- Carries up to 25 kg of work through a comparator's horizontal beam, 152 of travel.
- Heights count from the seats of its rails, lengths from its middle.
- Two crossed-roller rails hang below: 400 long, 15 × 15, outer sides 122 apart, M5 at 50 pitch in two rows 110 apart. One must be pressed sideways for preload.
- Work surface: 21 high. The lift then brings the beam from 10 below it to 92 above.
- Fixtures clamp in a lengthwise 60° dovetail, mouth 14, 7 deep. Two blocks, each 46 long, stand 330 apart between middles.
- Glass scale: under the middle, 18 wide, held at ±119.
- Drive nut's bracket: on one long side, up to 12 high, held by two M4 screws 6 high, at -52 and -34; 300 N at most.
- Two stop pins, Ø8, hang at ±130.
- Oil mist, dust and bare hands; 200 a year.

Work of 25 kg needs a stiff, flat face that stays true to its rails. The table is a grey iron sand casting, 152 × 483 × 45 mm, milled, then ground on top and on the rail seats. Nickel plating protects it from hands.

- **Length:** the two blocks take up 330 + 46 = 376 mm, and the table also covers the 400 mm rails by 41.5 mm at each end.
- **Legs:** 15 mm thick and 24 deep along both sides. One rail lies against its leg; eight screws through the other leg press the second rail for preload. Both legs reach 9 mm below the rails and shelter them from dust.
- **Plate:** 21 mm thick. Under the dovetail 14 mm remain, enough for the scale's blind M4 threads.
- **Pockets:** six from below, each 144 × 28 × 9 mm, take out about 1.5 kg that the lift would otherwise carry. They leave 12 mm of iron above.

CAD program (FreeCAD, mm):

```python
"""Table. The seats of its rails lie at z = 195."""

import math
import FreeCAD as App
import Part
from FreeCAD import Vector

X, Y, Z = Vector(1, 0, 0), Vector(0, 1, 0), Vector(0, 0, 1)
SIDES = (-1, 1)


def seat(point, way):
    """A place whose z points along way: out of the work, for a screw."""
    return App.Placement(Vector(*point), App.Rotation(Z, way))


def seats(way, xs, ys, zs):
    return [seat((x, y, z), way) for x in xs for y in ys for z in zs]


def raised(places, height):
    return [place * App.Placement(Vector(0, 0, height), App.Rotation()) for place in places]


def both(half, middle=0):
    return (middle - half, middle + half)


PITCH = {3: 0.5, 4: 0.7, 5: 0.8, 6: 1, 8: 1.25, 10: 1.5}
PRESS = {4: 0.02, 6: 0.015, 8: 0.02, 10: 0.015, 12: 0.03, 16: 0.02}  # a hole is finished so much under its dowel
EDGE_BREAK = 0.3
STOCK = 3
POCKET_DRAFT = 2
CAST_RADIUS = 3
OVERRUN = 2
TABLE_TOP = 216
TABLE_SIZE = (152, 483)
TABLE_UNDER, TABLE_HEM, TABLE_LEG, TABLE_BEVEL = 195, 171, 15, 1
SLOT_MOUTH, SLOT_DEPTH, SLOT_ANGLE = 14, 7, 60
TRAVERSE = 152
TRAVERSE_REACH = TRAVERSE / 2 + OVERRUN
SADDLE_HALF = 235
TABLE_WAY = dict(length=400, width=15, height=15, pitch=50)
FEED_NUT_Y = -74
WAY_X = TABLE_SIZE[0] / 2 - TABLE_LEG - TABLE_WAY["width"]
TABLE_WAYS = [
    App.Placement(Vector(), App.Rotation(Z, a))
    * App.Placement(Vector(0, -WAY_X, TABLE_UNDER - TABLE_WAY["height"] / 2), App.Rotation(Y, 180))
    for a in (-90, 90)
]


def way_holes(way, side, z, direction):
    """The row of screws in one rail of a crossed-roller way."""
    count = way["length"] // way["pitch"]
    return seats(direction, [(k - (count - 1) / 2) * way["pitch"] for k in range(count)], [side * way["width"] * 0.6], [z])


def way_screws(places, way, side, z):
    return [place * hole for place in places for hole in way_holes(way, side, z, Z)]


SCALE_SCREWS = seats(-Z, [0], both(119), [TABLE_UNDER - 8])
TABLE_RAIL_SCREWS = way_screws(TABLE_WAYS, TABLE_WAY, -1, 1.8)
PRELOAD_SCREWS = seats(X, [TABLE_SIZE[0] / 2 - TABLE_LEG + 12], range(-175, 176, TABLE_WAY["pitch"]), [TABLE_UNDER - 7.5])
TABLE_STOPS = seats(-Z, [0], both(SADDLE_HALF - 27 - TRAVERSE_REACH), [TABLE_UNDER + 8])  # they keep the table on its ways while its nut is off
NUT_BRACKET_SCREWS = seats(-X, [-TABLE_SIZE[0] / 2 - 8], both(9, FEED_NUT_Y + 31), [201])


def block(xs, ys, zs):
    return Part.makeBox(xs[1] - xs[0], ys[1] - ys[0], zs[1] - zs[0], Vector(xs[0], ys[0], zs[0]))


def rectangle(us, vs, radius, z):
    """A wire at height z with rounded corners."""
    u0, u1 = min(us) + radius, max(us) - radius
    v0, v1 = min(vs) + radius, max(vs) - radius
    r = radius
    return Part.Wire([
        Part.makeCircle(r, Vector(u1, v1, z), Z, 0, 90),
        Part.makeLine(Vector(u1, v1 + r, z), Vector(u0, v1 + r, z)),
        Part.makeCircle(r, Vector(u0, v1, z), Z, 90, 180),
        Part.makeLine(Vector(u0 - r, v1, z), Vector(u0 - r, v0, z)),
        Part.makeCircle(r, Vector(u0, v0, z), Z, 180, 270),
        Part.makeLine(Vector(u0, v0 - r, z), Vector(u1, v0 - r, z)),
        Part.makeCircle(r, Vector(u1, v0, z), Z, 270, 360),
        Part.makeLine(Vector(u1 + r, v0, z), Vector(u1 + r, v1, z)),
    ])


def edges_at(shape, z):
    return [e for e in shape.Edges if abs(e.CenterOfMass.z - z) < 1e-4]


def drafted(us, vs, radius, span):
    """A cast pocket: it narrows along span, and its far edges are rounded."""
    inset = abs(span[1] - span[0]) * math.tan(math.radians(POCKET_DRAFT))
    near = rectangle(us, vs, radius, span[0])
    far = rectangle((min(us) + inset, max(us) - inset), (min(vs) + inset, max(vs) - inset), radius - inset, span[1])
    body = Part.makeLoft([near, far], True, True)
    return body.makeFillet(CAST_RADIUS, edges_at(body, span[1]))


def bore(part, d, span, places):
    rod = Part.makeCylinder(d / 2, abs(span[1] - span[0]), Vector(0, 0, min(span)))
    return part.cut([rod.transformed(place.toMatrix()) for place in places])


def tap(part, places, thread, depth):
    """A thread to depth under each place, drilled three pitches further."""
    part = bore(part, thread, (0, -depth), places)
    return bore(part, thread - PITCH[thread], (-depth, -depth - 3 * PITCH[thread]), places)


def dowel_hole(part, places, d, depth):
    """Reamed to depth under each place, and drilled further."""
    part = bore(part, d - PRESS[d], (0, -depth), places)
    return bore(part, d - (0.2 if d < 13 else 0.25), (-depth, -depth - 1.5), places)


def dovetail(top, bottom):
    """The section of the table's slot between two depths under its face."""
    half = [SLOT_MOUTH / 2 + depth / math.tan(math.radians(SLOT_ANGLE)) for depth in (top, bottom)]
    return [(-half[0], -top), (-half[1], -bottom), (half[1], -bottom), (half[0], -top)]


half, ends = TABLE_SIZE[0] / 2, both(TABLE_SIZE[1] / 2)
part = block(both(half), ends, (TABLE_HEM, TABLE_TOP))
part = part.makeChamfer(TABLE_BEVEL, edges_at(part, TABLE_TOP))
part = part.cut(block(both(half - TABLE_LEG), ends, (TABLE_HEM, TABLE_UNDER)))

corners = [Vector(x, ends[0], TABLE_TOP + z) for x, z in dovetail(0, SLOT_DEPTH)]
slot = Part.Face(Part.makePolygon(corners + corners[:1])).extrude(Y * (ends[1] - ends[0]))
part = part.cut(slot)

part = part.makeChamfer(EDGE_BREAK, edges_at(part, TABLE_HEM))

for s in SIDES:
    for y in (-154, 0, 154):
        part = part.cut(drafted((s * 15, s * 43), both(72, y), 8, (TABLE_UNDER - STOCK, TABLE_UNDER + 9)))

part = tap(part, TABLE_RAIL_SCREWS, 5, 21.5)
part = tap(part, NUT_BRACKET_SCREWS, 4, 17.5)
part = tap(part, SCALE_SCREWS, 4, 17.2)
part = bore(part, 4, (-12, 3), PRELOAD_SCREWS)
part = dowel_hole(part, raised(TABLE_STOPS, 8), 8, 8)

result = part
Part.show(result)
```
